- Carries the resting lower run of a cable chain on top of a machine frame. Datum: the chain's fixed pin and centre line, with x along the resting run.
- The chain is 77 mm wide over its pins and 42 mm high. It rests from x = 0 to 1,085 mm at the far end of travel, and must not wander sideways.
- Behind the pin, its end bracket takes two M5 screws at x = -42, 15 mm to either side. A cable clamp takes two more at x = -60, 32 mm to either side, and ends at x = -65. All are driven from above.
- Two bearer bars cross beneath at x = 102 and 902, each with M6 threads 48 mm to either side.
- Beams stand 82 mm to one side of the centre line and 107 mm to the other.
- Light load, dusty air. 40 a year.

A shallow channel supports the chain, and lips along its walls guide it. It is laser cut from 2.3 mm DC01 and folded four times, the lips first, which needs no tooling of its own at this volume.

The channel is 124 mm wide outside and 119 mm inside. That leaves about 21 mm on each side of the chain, where the M6 heads lie only 4 mm clear of the links. The walls stand 28 mm high, low enough to lay the chain in from above, but they are too far off to hold it in line: between plain walls it could wander onto the screw heads.

So the top of each wall is folded inward as a lip, 21 mm wide and deburred. The lips stand 82 mm apart and leave the chain 2.5 mm on each side, which stops it short of the heads. Over each M6 screw a 15 mm notch in the lip lets the head and its key in from above.

The length is 1,245 mm. One end lies 8 mm past the cable clamp, and the other 87 mm past the point where the chain last touches down.

Bracket and clamp need threads that the sheet is too thin to give. Four 6.4 mm holes take pressed-in M5 nuts, so nobody has to hold a nut from below.

The model, in build123d:

```python
"""Chain tray. x = 0 is its end behind the cable clamp, 73 mm from the chain's fixed pin; the resting run goes toward -x. z = 0 is the underside."""

from functools import cache
from build123d import *

UP = (0, 0, 1)
LEFT = (-1, 0, 0)
BOTH = (-1, 1)
CUT = Mode.SUBTRACT
T2 = 2.28
CLEAR = {3: 3.4, 4: 4.5, 5: 5.5, 6: 6.6, 8: 9, 10: 11, 16: 17.5}  # ISO 273
CLINCH_HOLE = 6.4
CHAIN_END_HOLES = [(42, s * 15) for s in BOTH]
X_CHAIN_FIXED = -618
TRAY_X, TRAY_W, TRAY_H = (-1790, -545), 124, 28
TRAY_GAP, TRAY_NOTCH = 82, 15  # between the lips that guide the chain; in the lips, over the M6 screws
TRAY_BEARER_X = (-1520, -720)
TRAY_SCREW_Y = 48
CLAMP_AT = 60
CLAMP_SCREW = 32
CLAMP_HOLES = [(CLAMP_AT, s * CLAMP_SCREW) for s in BOTH]


def on(point, z=UP, x=None):
    """The place at a point, with its z and x directions."""
    return Location(Plane(origin=point, x_dir=x, z_dir=z))


def level(spots, z):
    return [(x, y, z) for x, y in spots]


def holes(points, way, d, depth):
    """Holes from points on a face that looks along way."""
    with Locations(*[on(p, way) * Pos(0, 0, -depth / 2) for p in points]):
        Cylinder(d / 2, depth, mode=CUT)


def folded_section(outside, t, r):
    """The section of a folded sheet, from its outside corners taken clockwise."""
    points = [complex(*p) for p in outside]
    inward = [(b - a) / abs(b - a) * -1j for a, b in zip(points, points[1:])]
    pairs = zip(inward[:1] + inward, inward + inward[-1:])
    inside = [p + t * (m + n) / (1 + (m / n).real) for p, (m, n) in zip(points, pairs)]
    inside = [(p.real, p.imag) for p in inside]
    with BuildSketch() as section:
        with BuildLine():
            FilletPolyline(*outside, radius=r + t)
            FilletPolyline(*inside, radius=r)
            Line(outside[0], inside[0])
            Line(outside[-1], inside[-1])
        make_face()
    return section.sketch


TRAY_NUTS = [(X_CHAIN_FIXED + x - TRAY_X[1], y) for x, y in CHAIN_END_HOLES + CLAMP_HOLES]
TRAY_SCREWS = [(x - TRAY_X[1], s * TRAY_SCREW_Y) for x in TRAY_BEARER_X for s in BOTH]


@cache
def make_chain_tray():
    w, lip = TRAY_W / 2, TRAY_GAP / 2
    outside = [(lip, TRAY_H), (w, TRAY_H), (w, 0), (-w, 0), (-w, TRAY_H), (-lip, TRAY_H)]
    with BuildPart() as tray:
        extrude(Plane.YZ * folded_section(outside, T2, T2), amount=TRAY_X[1] - TRAY_X[0], dir=LEFT)
        with Locations(*level(TRAY_SCREWS, TRAY_H - T2 / 2)):
            Box(TRAY_NOTCH, TRAY_NOTCH, T2, mode=CUT)
        holes(level(TRAY_SCREWS, T2), UP, CLEAR[6], T2)
        holes(level(TRAY_NUTS, T2), UP, CLINCH_HOLE, T2)
    return tray.part


result = make_chain_tray()
```
